- Four of these per table, 600 a year, carry the legs along the two long walls. One shape should serve all four places.
- Datum: the wall's inner face and lower edge, and the middle of the leg's screws. The seat is flat, flush with the lower edge and in one plane with the table's other leg seats.
- Screws: four M16 x 30 socket screws from above, 50 to each side of the middle, 25 and 125 from the wall. Heads are 24 across and 16 high; 17 of the length belongs to the leg.
- A rib 15 thick comes down on the upper face, 25 above the seat, from 50 to 150 from the wall. Depending on the place, its centre is at the middle or 100 to the left or right.
- Bolt ends pass 34 above the seat.
- The leg pushes up with 19.6 kN, 45 from the wall, and can tip with 1.3 kNm.

The rib's three positions set the length. At 100 off the middle its far face is at 107.5, and a pad 250 long still leaves 17.5 beyond it for a fillet weld. Being symmetrical, the same pad fits every place, turned round on the opposite wall.

Only one edge meets a wall, so only that edge is bevelled, 10 deep on the seat side, to keep weld metal under the milled face. If the wall had to hold the pad without the rib's help, the bending would be 19.6 kN x 45 mm + 1.3 kNm = 2.2 kNm. Over 250 x 25²/6 that is about 84 MPa.

S355 plate is plasma cut and welded in, then faced and drilled with the body. Counterbores of 26, 12 deep, leave 13 under the screw heads, which end at 29, below the bolts.

The part in build123d (millimetres):

```python
"""Middle pad, seat down on z = 0. The origin is midway between its four screws; the wall's inner face is at y = -75."""

from build123d import *

PLATE = 25  # top and walls, the grip of a clamping bolt
GRID = 100
HEAD_T = 17
PAD, PAD_T = 2 * (GRID - PLATE), 25  # out from the wall, under four bores of the table's top; and thickness
MIDDLE_PAD = 250  # along a side, under a leg rib
PAD_BEVEL = 10  # weld groove along the wall, under the finished seat
PAD_HOLES = [(x * GRID / 2, y * GRID / 2) for x in (-1, 1) for y in (-1, 1)]
SCREW_L = 30
SCREW_HOLE = 17.5
COUNTERBORE = 26
SCREW_GRIP = SCREW_L - HEAD_T  # pad left under a head, which is sunk clear of the bolts in the side bores
length = MIDDLE_PAD
walls = [Axis.Y]

with BuildPart() as plate:
    Box(length, PAD, PAD_T, align=(Align.CENTER, Align.CENTER, Align.MIN))
    chamfer([plate.edges().group_by(Axis.Z)[0].sort_by(axis)[0] for axis in walls], PAD_BEVEL)
    with Locations([(x, y, PAD_T) for x, y in PAD_HOLES]):
        CounterBoreHole(SCREW_HOLE / 2, COUNTERBORE / 2, PAD_T - SCREW_GRIP)

result = plate.part
```
